This wall closes the right end of a granulator's cutting chamber and holds a rotor bearing. Positions are (back, up) from the rotor axis; "out" is from the chamber-side face; mm.

- Bearing housing: 100 spigot, 226 flange seated 30 out, four M10 on a 130 square. Up to 9 kN, any direction. Dust before its seal, 18.5 out, must drop clear.
- Rotor disc: 206 diameter, 1 to 9 out. Fines passing it must slide into the bin below.
- Frame: shoulder 127 down; below it, a seat 31 out, M10 at (-138, -139) and (142, -139).
- Hopper: underside 153 up, untouched; 16 pin at (170, 177.5), 17 to 37 out; M16 lift plungers at -76 and -50, 13.5 out.
- Screen cradle: M10 pivot screw at (130, -82). Its cheek runs 1 inside the wall's face and ends 132 down; with the bin out, no fingertip may pass between them to the disc.
- Bin: M6 ball plunger from below at 85, 16 out.
- Cross blocks: front, leaning back 24° above the axis; rear, ending 166 back.

300 yearly.

One piece must hold bearing, hinge, pivot and frame seat in true relation, and its section varies a lot. Grey iron cast in sand gives that shape, and 300 a year carries a pattern. The working faces and bores are then machined.

The wall is 37 mm thick. Its outer side is hollowed 10 mm inside a 12 mm rim, which saves iron where only 27 mm is needed. Over the frame's shoulder the rim is only 4 mm high. A round pad of 230 mm stays for the housing, faced at 30 mm.

A 207 mm pocket, 10.5 mm deep, gives the disc 0.5 mm at its rim and 1.5 mm behind. It leaves 19.5 mm of iron under the pad. From the pocket's foot a 60 mm wide chute slopes down at 60° to shed fines. A 10 mm hole drops seal dust straight through the foot.

The top stops 0.6 mm below the hopper. The hinge ear is 20 mm thick and bored 16.2 mm. Dowel holes are 8.1 mm, so the wall slides over 8 mm dowels in the blocks.

The model, in build123d:

```python
"""Right side wall.

The part's origin is the rotor axis at the chamber-side face: x back, y up, z out.
The sizes below give places in the machine: x from the chamber's middle, y back from its front, z up from the floor.
"""

import math
from build123d import *

SIDES = (-1, 1)
DOWN = (0, 0, -1)
RIGHT = (1, 0, 0)
REAR = (0, 1, 0)
FORE = (0, -1, 0)
STANDS = (Align.CENTER, Align.CENTER, Align.MIN)
HANGS = (Align.CENTER, Align.CENTER, Align.MAX)


def sin(angle):
    return math.sin(math.radians(angle))


def cos(angle):
    return math.cos(math.radians(angle))


def tan(angle):
    return math.tan(math.radians(angle))


def polar(radius, angle):
    return radius * cos(angle), radius * sin(angle)


def heading(a, b):
    return math.degrees(math.atan2(b[1] - a[1], b[0] - a[0]))


def facing(point, way, across=None):
    """A place whose z points the given way."""
    return Plane(origin=point, z_dir=way, x_dir=across or (REAR if way[0] else RIGHT)).location


def side(x, y, z):
    """A place for a piece that is drawn as seen from the machine's right: x back, y up, z toward the viewer."""
    return facing((x, y, z), RIGHT)


def seen(place, along, out):
    """Where a point of a slanted face lies in the side view."""
    return tuple((place * Pos(0, along, out)).position)[1:]


def about(points, origin):
    return [(u - origin[0], v - origin[1]) for u, v in points]


def lifted(places, by):
    return [place * Pos(0, 0, by) for place in places]


def beside(points, by, closed=False):
    """The line that runs to the left of the given one."""
    line = []
    for k, point in enumerate(points):
        before = heading(points[k - 1], point) if k or closed else heading(point, points[1])
        after = heading(point, points[(k + 1) % len(points)]) if k < len(points) - 1 or closed else before
        turn = (after - before + 180) % 360 - 180
        du, dv = polar(by / cos(turn / 2), before + turn / 2 + 90)
        line.append((point[0] + du, point[1] + dv))
    return line


def nearest(sketch, *points):
    return [sketch.vertices().sort_by_distance((*point, 0))[0] for point in points]


def stepped(start, *steps):
    """Half section of a turned shape along z, from start through steps of (diameter, end)."""
    points = [(0, start)]
    for d, end in steps:
        points += [(d / 2, points[-1][1]), (d / 2, end)]
    with BuildSketch(Plane.XZ) as section:
        Polygon(*points, (0, points[-1][1]), align=None)
    return section.sketch


def drill(piece_at, places, d, depth, start=0):
    """Holes in the piece that lies at piece_at, from start to depth below each place."""
    with Locations(*[piece_at.inverse() * place for place in lifted(places, -start)]):
        Cylinder(d / 2, depth - start, align=HANGS, mode=Mode.SUBTRACT)


def drill_point(d):
    """The cone that a twist drill leaves under each of the current places."""
    Cone(0, d / 2, d / 2 / tan(59), align=HANGS, mode=Mode.SUBTRACT)


def rims(part, d, *heights):
    """The round edges of that diameter at those heights."""
    return [e for e in part.edges().filter_by(GeomType.CIRCLE) if abs(2 * e.radius - d) < 0.1 and any(abs(e.arc_center.Z - z) < 0.01 for z in heights)]


CLEAR = {4: 4.5, 5: 5.5, 6: 6.6, 8: 9, 10: 11}
COUNTERBORE = {6: 11, 8: 14.5, 10: 17.5}
CHAMBER_W = 270
AXIS_Y, AXIS_Z = AXIS = (160, 557)
INNER_X = CHAMBER_W / 2
FRAME_X = 167
FRAME_T = 8
FRAME_OUT = FRAME_X + FRAME_T
LEAD_IN = 1
CAST_R = 3
SHOULDER_Z = 430  # the chamber stands on this edge
RAIL_W = 8
SHIM_T = 1
SEAT_LEAD_IN = 2
CHAMBER_SCREWS_Y, CHAMBER_SCREWS_Z = (22, 302), 418
CHAMBER_SCREWS = [facing((s * FRAME_OUT, y, CHAMBER_SCREWS_Z), (s, 0, 0)) for s in SIDES for y in CHAMBER_SCREWS_Y]  # under their washers
WALL_T, WALL_L, WALL_FOOT, CHAMBER_TOP = 37, 326, 405, 710
HEEL_RELIEF = 0.6  # the hopper lies on the front block and its hinge, clear of the walls and the rear block
WALL_TOP, SEAT_X = CHAMBER_TOP - HEEL_RELIEF, FRAME_X - SHIM_T
WALL_RIM, WALL_RECESS, PAD_D, PAD_X = 12, 10, 230, 165
PANEL_SILL, PANEL_R, PANEL_DRAFT = SHOULDER_Z + 4, 10, 5
LEAN = 24  # of the front, above the axis
SPIGOT_D = 100  # H7
DUST_D, DUST_IN = 10, 18.5  # dust and spent grease drop from before the seal to the floor, through a window in the bin's flange
DRIP_D = 14
DRIP_DEEP = 6
DISC_D = 206
DISC_GAP = 0.5
DISC_POCKET = 10.5
CHUTE_W, CHUTE_TOP, CHUTE_RAMP = 60, 477, 30  # fines that pass a disc's rim slide from the bottom of its pocket into the bin
CHUTE_LIP = 419  # the ramp passes the cradle's cheek at 4, which keeps a fingertip from the disc when the bin is out (ISO 13857)
HINGE_D = 16
EAR_R = 15
EAR_T = 20
HINGE, EAR_X = (330, 734.5), INNER_X + WALL_T - EAR_T / 2
EAR_FLANK, EAR_ROOT = 25, 6.5  # the rear flank's lean, and the fillets at the wall
EAR_FEET = about([(HINGE[0] - EAR_R, WALL_TOP), (WALL_L, HINGE[1] + ((WALL_L - HINGE[0]) * cos(EAR_FLANK) - EAR_R) / sin(EAR_FLANK))], AXIS)
PIVOT = (290, 475)
PIVOT_PLAY = 0.2
WALL_SCREW_X, DOWEL_D, DOWEL_L = 151, 8, 24
DOWEL_SLIP = DOWEL_D + 0.1
DOWEL_IN = DOWEL_L / 2 + 2
TAPPED = {4: 11, 6: 14, 8: 18, 10: 24, 16: 38}  # depths of blind holes in iron
FRAME_TAP = 24
DETENT_TAP = 18
FLANGE_PITCH = 130  # square of the bearing housing's screws
LIFTER = (16, 32, 7.5)
LIFTERS_Y = (84, 110)
DETENT = (6, 14, 3.5)
DETENT_SLOT = (8, 1.8)
FRONT = Pos(0, 0, AXIS_Z) * Rot(90 - LEAN, 0, 0)  # the leaning face: y up along it, z out of it
WALL_OUTLINE = about([(0, WALL_FOOT), (WALL_L, WALL_FOOT), (WALL_L, WALL_TOP), ((WALL_TOP - AXIS_Z) * tan(LEAN), WALL_TOP), (0, AXIS_Z)], AXIS)
WALLS_AT = {s: side(s * INNER_X, *AXIS) for s in SIDES}
WALL_SCREWS = [facing((s * WALL_SCREW_X, *p), (s, 0, 0)) for s in SIDES for p in (seen(FRONT, 60, -20), seen(FRONT, 108, -16), (300, 525), (314, 600), (314, 672))]
DOWELS = [facing((s * INNER_X, *p), (s, 0, 0)) for s in SIDES for p in (seen(FRONT, 36, -20), seen(FRONT, 132, -13), (278, 525), (314, 636))]
PIVOT_SCREWS = [facing((s * INNER_X, *PIVOT), (-s, 0, 0)) for s in SIDES]  # under their bushes
PIN_SCREWS = [Pos(s * EAR_X, HINGE[0], HINGE[1] + EAR_R) for s in SIDES]
BLANKING_SCREWS = [facing((s * 150, 0, 453), FORE) for s in SIDES]
DUST_HOLES = [facing((s * (INNER_X + DUST_IN), AXIS_Y, WALL_FOOT), DOWN) for s in SIDES]
LIFTERS_AT, HOIST_HOLES = [[Pos(s * (INNER_X + (WALL_T - WALL_RECESS) / 2), y, WALL_TOP) for y in row for s in SIDES] for row in (LIFTERS_Y, [170])]  # the last pair takes lifting eyes
DETENT_HOLES = [facing((s * (FRAME_X - RAIL_W - DETENT_SLOT[0]), 245, WALL_FOOT), DOWN) for s in SIDES]  # beside the rails, where a driver reaches them


def wall_panel():
    """What is cast hollow between the wall's rim and its bearing pad."""
    floor = WALL_T - WALL_RECESS
    outline = [(u, max(v, PANEL_SILL - WALL_RIM - AXIS_Z)) for u, v in WALL_OUTLINE]
    with BuildPart() as panel:
        with BuildSketch(Plane.XY.offset(WALL_T)) as mouth:
            Polygon(*beside(outline, WALL_RIM, closed=True), align=None)
            fillet(mouth.vertices(), PANEL_R)
        extrude(amount=-WALL_RECESS, taper=PANEL_DRAFT)
        with Locations((0, 0, floor)):
            Cone(PAD_D / 2, PAD_D / 2 - WALL_RECESS * tan(PANEL_DRAFT), WALL_RECESS, align=STANDS, mode=Mode.SUBTRACT)
        fillet(panel.edges().group_by(Axis.Z)[0], CAST_R)
    return panel.part


def fines_chute(stock=0):
    """What is cast hollow in the inner face, from the disc's pocket down to a ramp over the bin."""
    with BuildPart() as chute:
        for deep in (-stock - CAST_R, DISC_POCKET):
            top, foot = CHUTE_TOP - deep * tan(PANEL_DRAFT), CHUTE_LIP + deep / tan(CHUTE_RAMP)
            with BuildSketch(Plane.XY.offset(deep)):
                with Locations((0, (top + foot) / 2 - AXIS_Z)):
                    Rectangle(CHUTE_W - 2 * deep * tan(PANEL_DRAFT), top - foot)
        loft(ruled=True)
        fillet(chute.edges().filter_by_position(Axis.Z, -stock, DISC_POCKET + 1), CAST_R)
    return chute.part


def eared_outline():
    """The wall with the hopper's hinge ear."""
    hinge = Vector(HINGE) - AXIS
    with BuildSketch() as outline:
        Polygon(*WALL_OUTLINE, align=None)
        Polygon(*EAR_FEET, hinge + polar(EAR_R, -EAR_FLANK), hinge - (EAR_R, 0), align=None)
        with Locations(hinge):
            Circle(EAR_R)
        fillet(nearest(outline, *EAR_FEET), EAR_ROOT)
    return outline.sketch


at = WALLS_AT[1]
with BuildPart() as wall:
    with BuildSketch():
        Polygon(*WALL_OUTLINE, align=None)
    extrude(amount=WALL_T - EAR_T)
    with BuildSketch(Plane.XY.offset(WALL_T)):
        add(eared_outline())
        with Locations(*about([HINGE], AXIS)):
            Circle((HINGE_D + PIVOT_PLAY) / 2, mode=Mode.SUBTRACT)
    extrude(amount=-EAR_T)
    add(wall_panel(), mode=Mode.SUBTRACT)
    with Locations((0, 0, PAD_X - INNER_X)):  # the pad is faced
        Cylinder(PAD_D / 2 + 1, WALL_RECESS, align=STANDS, mode=Mode.SUBTRACT)
    with Locations((0, SHOULDER_Z - AXIS_Z, SEAT_X - INNER_X)):  # seat for the frame
        Box(2 * WALL_L, WALL_L, WALL_T, align=(Align.CENTER, Align.MAX, Align.MIN), mode=Mode.SUBTRACT)
    chamfer(wall.edges().filter_by(Axis.X).group_by(Axis.Y)[0].sort_by(Axis.Z)[-1], SEAT_LEAD_IN)
    add(fines_chute(), mode=Mode.SUBTRACT)
    revolve(stepped(0, (DISC_D + 2 * DISC_GAP, DISC_POCKET), (SPIGOT_D, WALL_T)), Axis.Z, mode=Mode.SUBTRACT)
    chamfer(rims(wall, SPIGOT_D, PAD_X - INNER_X), LEAD_IN)
    with GridLocations(FLANGE_PITCH, FLANGE_PITCH, 2, 2):
        Hole(5)  # M10
    drill(at, DUST_HOLES, DUST_D, AXIS_Z - WALL_FOOT)
    drill(at, DUST_HOLES, DRIP_D, DRIP_DEEP)
    with Locations(at.inverse() * DUST_HOLES[1] * Pos(0, 0, -DRIP_DEEP)):
        drill_point(DRIP_D)
    drill(at, WALL_SCREWS, CLEAR[10], WALL_T)
    drill(at, WALL_SCREWS, COUNTERBORE[10], 0, -WALL_T)
    drill(at, DOWELS, DOWEL_SLIP, 0, -DOWEL_IN)
    drill(at, CHAMBER_SCREWS, 10, FRAME_T + SHIM_T + FRAME_TAP)
    drill(at, PIVOT_SCREWS, 10, WALL_T)
    drill(at, BLANKING_SCREWS + PIN_SCREWS, 6, TAPPED[6])
    drill(at, DETENT_HOLES, DETENT[0], DETENT_TAP)
    for places, d in ((LIFTERS_AT, LIFTER[0]), (HOIST_HOLES, 10)):
        drill(at, places, d, TAPPED[d])

result = wall.part
```
